In a prosthetic thumb a motor turns a stainless screw, 3 × 0.75. This nut climbs the screw and pushes on a fixed bracket of 7075-T6 aluminium, which tilts the thumb.

The nut lies crosswise to the screw; datum is where their axes cross. The bracket has two cheeks, from 2.2 to 5 mm on either side, each with a slot 5 mm wide. The nut slides along these slots and turns in them by up to 30° one way and 22° the other.

On each end of the nut sits a flat guide shoe that runs in the thumb's leg. The two legs stand 10.5 mm apart and are slid over the bracket with the nut already in it. A 3 mm pivot pin joins them to the bracket. The shoes must not rub on the cheeks. Each is held by an M1.6 × 4 screw through a floor 0.8 mm thick.

At motor stall the screw pushes with 250 N, and the shoes together take up to 145 N sideways. Greased, indoors. One to a hand, 500 a year.

The nut has to slide and turn in the same slot, so it is a plain cylinder. Phosphor bronze runs well both on the stainless screw and in the bracket, and turning gives the round face directly.

Its diameter is 4.95 mm, for 0.05 mm of play in the slot. With the nut at 30° the force on the bracket is 250 / cos 30° = 289 N. The cylinder touches the flat side of each slot only along a line, 2.6 mm long inside the chamfer. That makes 289 / 5.2 = 56 N/mm and, by Hertz's formula with 110 GPa for bronze and 72 GPa for aluminium, a peak of about 590 MPa. Bronze with a yield strength of 400 MPa bears about 1.67 × 400 = 670 MPa in such a contact, so the nut must be turned from hard-drawn rod of at least that strength. The bracket takes the same pressure and, with a yield strength of about 500 MPa, bears 1.67 × 500 = 835 MPa. The thread runs right through the cylinder. It is 4.95 mm long at the middle but only 3.9 mm where the cylinder rounds off, and the two M1.6 holes break into it. About 4 mm counts, still more than the screw's diameter.

At 10.2 mm long, the nut stands 0.1 mm out of each cheek. Shoes clamped straight on its ends would rub: the thumb has 0.25 mm of sideways play to each side of the bracket and takes the nut along, 0.15 mm more than the shoes would have. A nut long enough to cure this would not pass between the legs. So an M1.6 washer, 3.5 mm across and 0.3 mm thick, lies between each end and its shoe. It goes in with the shoe, from outside, once the legs are over the bracket, and is too narrow to touch the cheek. The shoes then stand 0.4 mm off the cheeks and stay 0.15 mm clear with the thumb hard to one side. They still bear on 2 mm of each leg's thickness of 2.15 mm.

Each end has an M1.6 thread on the axis. Past the shoe's floor and the washer, the screw enters 2.9 mm and stops 0.7 mm short of the main thread, so it can't touch the lead screw. The ends are chamfered by 0.3 mm for entry into the slots.

The model, in CadQuery:

```python
"""Barrel nut."""

import cadquery as cq

EDGE = 0.3
SHAFT_D = 3
THUMB_NUT_D = 5
BARREL_NUT_L = 10.2  # passes between the thumb's legs; a 0.3 mm washer on each end keeps the shoe off the bracket

BARREL_NUT_R = THUMB_NUT_D / 2 - 0.025

nut = (
    cq.Workplane("XZ")
    .circle(BARREL_NUT_R)
    .extrude(BARREL_NUT_L / 2, both=True)
    .edges("%CIRCLE")
    .chamfer(EDGE)
)

# the end holes meet in the shaft's hole
end_holes = cq.Workplane("XZ").circle(1.6 / 2).extrude(BARREL_NUT_L, both=True)
shaft_hole = cq.Workplane("XY").circle(SHAFT_D / 2).extrude(THUMB_NUT_D, both=True)

result = nut.cut(end_holes).cut(shaft_hole)
```
